The front axle of an orchard carrier rocks on a fore-and-aft pin. Two equal supports, 155 mm apart, hang that pin from the hull; please design the support. We need ten a year.

Heights are from the ground, widths from the centreline. The pin is 60 mm in diameter, at height 630. Its keeper plate takes two M10 screws, 42 apart and 39 above the axis. The deck's underside is at 945 and the flanks' inner faces at ±414. Curved wheel-arch liners fill the space from ±294 to ±414, up to 894. Two rubber-buffer seats, 80 wide, join the supports at ±235, with their undersides at 770. Hoses and cables need 110 x 70 clear at ±190, height 860.

The axle puts up to 21.5 kN on the pair. Mud and water reach everything. The two pin holes must line up.

The pin's load has to climb from 630 to the deck and out to both flanks, past the arch liners. One flat plate does that, laser cut from 15 mm S355.

- **Pin.** Half of 21.5 kN on 60 x 15 mm is 12 MPa. The thickness also gives the keeper's M10 screws more than one diameter of thread. About 29 mm of steel stays below the hole.
- **Outline.** From the pin the plate widens in a V to ±215, then runs level at 745, which leaves 25 mm under the buffer seats for their welds. It stops at ±290, 4 mm short of the liners. Above them, ears 45 mm high reach the flanks.
- **Lines.** Two 120 x 80 windows with 25 mm corners leave room for rubber edging.
- **Bore.** It is 60.1 mm, bored before welding. Four 6.6 mm holes clamp the plate for that. A dummy pin then lines up both plates in the hull, which is painted after welding.

The part in build123d (millimetres):

```python
"""Hanger."""

from math import radians, sin, tan
from build123d import *

CUT = Mode.SUBTRACT
CLEAR = {3: 3.2, 4: 4.5, 5: 5.5, 6: 6.6, 8: 9, 10: 11, 12: 13.5, 16: 17.5}
LUG_T = 15


def grid(us, vs):
    return [(u, v) for u in us for v in vs]


def either(half):
    return (-half, half)


def about(centre, points):
    return [(centre[0] + u, centre[1] + v) for u, v in points]


DECK_Z = 950
DECK_T = 5
UNDER_Z = DECK_Z - DECK_T
HULL_HALF = 420
HULL_T = 6
INNER = HULL_HALF - HULL_T
FRONT_ARCH = (-405, 485, 890)
LINER_W = 120
WINDOW_R = 25
HANGER_WAYS, HANGER_WAY = grid(either(190), (860,)), (120, 80)
PIN_D = 60
LUG_BORE = PIN_D + 0.1
HANGER_CLAMPS = grid(either(60), (0, 140))
KEEPER_W = 30
KEEPER_PITCH = 42
KEEPER_SLOT = 6
PIVOT_Z = 630


def outline(*points):
    """A face through the corners (u, v); a third number rounds that corner."""
    corners = []
    for k, point in enumerate(points):
        here = Vector(*point[:2])
        back, on = ((Vector(*points[n % len(points)][:2]) - here).normalized() for n in (k - 1, k + 1))
        if len(point) == 2:
            corners.append([here])
            continue
        half, r = radians(back.get_angle(on)) / 2, point[2]
        corners.append([here + back * (r / tan(half)), here + (back + on).normalized() * (r / sin(half) - r), here + on * (r / tan(half))])
    edges = []
    for corner, following in zip(corners, corners[1:] + corners[:1]):
        if len(corner) == 3:
            edges.append(Edge.make_three_point_arc(*corner))
        if (corner[-1] - following[0]).length > 1e-4:
            edges.append(Edge.make_line(corner[-1], following[0]))
    face = Face(Wire(edges))
    return face if face.normal_at().Z > 0 else -face


def mirrored(*half):
    """The corners of one half of an outline, followed by their images across u = 0."""
    return [*half, *((-p[0], *p[1:]) for p in reversed(half) if p[0])]


def pierce(d, points):
    """Round holes in the sketch at hand."""
    with Locations(*points):
        Circle(d / 2, mode=CUT)


def window(width, height, r, points):
    """Rounded openings in the sketch at hand."""
    with Locations(*points):
        RectangleRounded(width, height, r, mode=CUT)


def keeper_offset(pin_d):
    """From a pin's axis to the screws of its keeper plate."""
    return pin_d / 2 - KEEPER_SLOT + KEEPER_W / 2


def keeper_bolts(centre, pin_d):
    return about(centre, grid(either(KEEPER_PITCH / 2), (keeper_offset(pin_d),)))


wing, ear = INNER - LINER_W - 4, FRONT_ARCH[2] + 10
with BuildPart() as part:
    with BuildSketch(Plane.YZ):
        add(outline(*mirrored((0, PIVOT_Z - 80, 60), (215, 745, 30), (wing, 745, 15), (wing, ear, 3), (INNER, ear), (INNER, UNDER_Z))))
        pierce(LUG_BORE, [(0, PIVOT_Z)])
        pierce(CLEAR[6], about((0, PIVOT_Z), HANGER_CLAMPS))
        pierce(10, keeper_bolts((0, PIVOT_Z), PIN_D))
        window(*HANGER_WAY, WINDOW_R, HANGER_WAYS)
    extrude(amount=LUG_T)

result = part.part
```
